- Shows the ratings of a 0.18 kW, 230/400 V, 50 Hz motor, readable from above for the motor's whole life.
- It lies in a notch across the tips of five cooling fins, which run parallel to the motor axis. Measured sideways from that axis, the fins stand at +4.8, -4.8, -14.4, -24 and -33.6 mm. Their tips are about 2 mm wide, with rounded edges.
- The notch floor follows a 103.5 mm radius, centred 41 mm below the motor axis. It is 65 mm long and runs from +9.5 to -37.7 mm sideways.
- The notch is 1.5 mm deep. Nothing may stand above the fin tips, where it would catch knocks.
- No working load; wiping, water jets (IP55), and warm fins in air up to 40 °C.
- 20,000 a year.

A flat plate would not lie down here: over 41 mm of a 103.5 mm radius the fins fall away by 41² / (8 x 103.5) = 2 mm, so it would rest on the middle fin alone. The plate is therefore rolled to the floor's radius.

- **Width, 41 mm round the arc:** the outer two fins are 39 mm apart along the arc. One more millimetre at each side brings both long edges to within 0.3 mm of those fins' outer sides, so neither hangs far over a gap where it could be lifted.
- **Length, 62 mm:** this leaves 1.5 mm at each end of the notch.
- **Thickness, 0.5 mm:** the face lies 1 mm below the fin tips.
- **No holes:** the plate is bonded to the fins, which are too narrow for screws.

Aluminium 1050-H14 doesn't rust and is easily blanked from strip. Rolling strains its surface by only 0.25 / 103.75 = 0.24%, much of which springs back, so the rolls are set tighter than the final radius. Paint follows.

A blank plate would show no ratings. Before it is bonded, they are therefore laser-marked through the paint to the bare aluminium, in figures at least 2 mm high, which leaves no ink to wipe or wash off. The paint is black, as bare metal hardly shows on pale blue. The marks are only as deep as the paint, so the program draws the plate plain.

CAD program (build123d, mm):

```python
"""Motor plate.

Z is the axis of the notch floor's arc, 41 mm below the motor axis; z = 0 is the middle of the plate's length.
The plate is drawn from +X round toward +Y. Turned 86.7 degrees about Z, it lies as in its notch, with +Y up.
Its outer face is painted black, and the ratings are laser-marked through the paint; they are not drawn.
"""

from math import degrees
from build123d import *

LABEL_T = 0.5
FIN_ARC = 105
PLATE = (62, 41)
PLATE_SEAT = 1.5
PLATE_R = FIN_ARC - PLATE_SEAT
PLATE_ARC = degrees(PLATE[1] / PLATE_R)


def patch(x0, x1, y0, y1, mode=Mode.ADD):
    with Locations(((x0 + x1) / 2, (y0 + y1) / 2)):
        Rectangle(abs(x1 - x0), abs(y1 - y0), mode=mode)


with BuildPart() as plate:
    with BuildSketch(Plane.XZ):
        patch(PLATE_R, PLATE_R + LABEL_T, -PLATE[0] / 2, PLATE[0] / 2)
    revolve(axis=Axis.Z, revolution_arc=PLATE_ARC)

result = plate.part
```
